A vacuum gripper hangs under a robot's wrist flange, and we need the piece between them. It must centre and clock the gripper, so that it comes back to the same place after removal.

Zero is the flange face, 63 mm across, with a 31.5 mm recess 6 deep. On a 50 mm circle it has four M6 threads, 9.5 deep, at 45° and every 90°, and one 6 mm pin hole, 8 deep, at 90°. The gripper's plate is 5 mm thick, with a 25 mm centre hole and holes for the same bolts and pin; it must lie within 10 mm of the flange face. A 3 mm camera bracket lies on that plate, cut out to 65 mm round the axis. Its screw heads are 2.2 mm high and must stay below the flange face.

Worst load is 100 N sideways, 132 mm below the flange. 500 a year.

Both faces need a pilot on the same axis, so I turn this from 6061-T6 bar.

The disc is 63 mm across, like the flange face, and 7 mm thick. Bracket and screw heads need 3 + 2.2 = 5.2 mm, so 1.8 mm stays free below the flange face. A 31.46 mm pilot enters the recess by 4 mm, and a 24.96 mm pilot enters the plate by 4 of its 5 mm. A 20 mm bore runs through.

The same four M6 clamp flange, adapter and plate. M6 × 20 bolts pass 12 mm of metal and leave 8 mm in the thread. The worst load gives 100 × 0.132 = 13.2 N m. It can come from any side, and is hardest on the bolts in line with two of them, which then carry it alone at 25 mm from the axis: 13.2 / (2 × 0.025) = 264 N a bolt, which is little for M6.

One 6 mm pin clocks all three parts. Its hole here is 5.98 mm, so the pin stays in the adapter when the gripper comes off.

CAD program (FreeCAD, mm):

```python
"""Gripper adapter."""

import math

import FreeCAD as App
import Part
from FreeCAD import Vector

CLEARANCE = {2: 2.4, 3: 3.4, 4: 4.5, 6: 6.6, 8: 9}
PILOT_PLAY = 0.04  # off a spigot's diameter
LEAD_IN = 0.5
ISO_SPIGOT = (63, 6)
ISO_RECESS = (31.5, 6)
ISO_CIRCLE = 50
ADAPTER_HEIGHT = 7
ADAPTER_PILOT = (25, 4)  # into the top plate


def outline(*corners):
    """A half section as points on the XZ plane, from corners (diameter, z) or (diameter, z, chamfer)."""
    spots, points = [Vector(c[0] / 2, 0, c[1]) for c in corners], []
    for k, corner in enumerate(corners):
        sides = (spots[k - 1], spots[(k + 1) % len(spots)])
        points += [spots[k] + (side - spots[k]).normalize() * corner[2] for side in sides] if corner[2:] else [spots[k]]
    return points


def section(points):
    return Part.Face(Part.makePolygon(points + points[:1]))


def circle_of(d, count, z=0, start=0):
    """Places on a bolt circle."""
    angles = [math.radians(start + k * 360 / count) for k in range(count)]
    return [Vector(d / 2 * math.cos(a), d / 2 * math.sin(a), z) for a in angles]


def drill(shape, places, d, depth):
    """Through holes, upwards from just below each place."""
    return shape.cut([Part.makeCylinder(d / 2, depth + 0.02, place - Vector(0, 0, 0.01)) for place in places])


TOOL_BOLTS = circle_of(ISO_CIRCLE, 4, -ADAPTER_HEIGHT, 45)
TOOL_PIN = Vector(0, ISO_CIRCLE / 2, -ADAPTER_HEIGHT)
TOOL_DOWEL_SEAT = 5.98  # the 6 mm pin is tight in this hole


def adapter_outline():
    upper, lower, foot = ISO_RECESS[0] - PILOT_PLAY, ADAPTER_PILOT[0] - PILOT_PLAY, -ADAPTER_HEIGHT - ADAPTER_PILOT[1]
    return outline((20, foot, LEAD_IN), (lower, foot, LEAD_IN), (lower, -ADAPTER_HEIGHT), (ISO_SPIGOT[0], -ADAPTER_HEIGHT, LEAD_IN), (ISO_SPIGOT[0], 0, LEAD_IN),
                   (upper, 0), (upper, 4, LEAD_IN), (20, 4, LEAD_IN))


part = section(adapter_outline()).revolve(Vector(0, 0, 0), Vector(0, 0, 1), 360)
part = drill(part, TOOL_BOLTS, CLEARANCE[6], ADAPTER_HEIGHT)
part = drill(part, [TOOL_PIN], TOOL_DOWEL_SEAT, ADAPTER_HEIGHT)

result = part
Part.show(result)
```
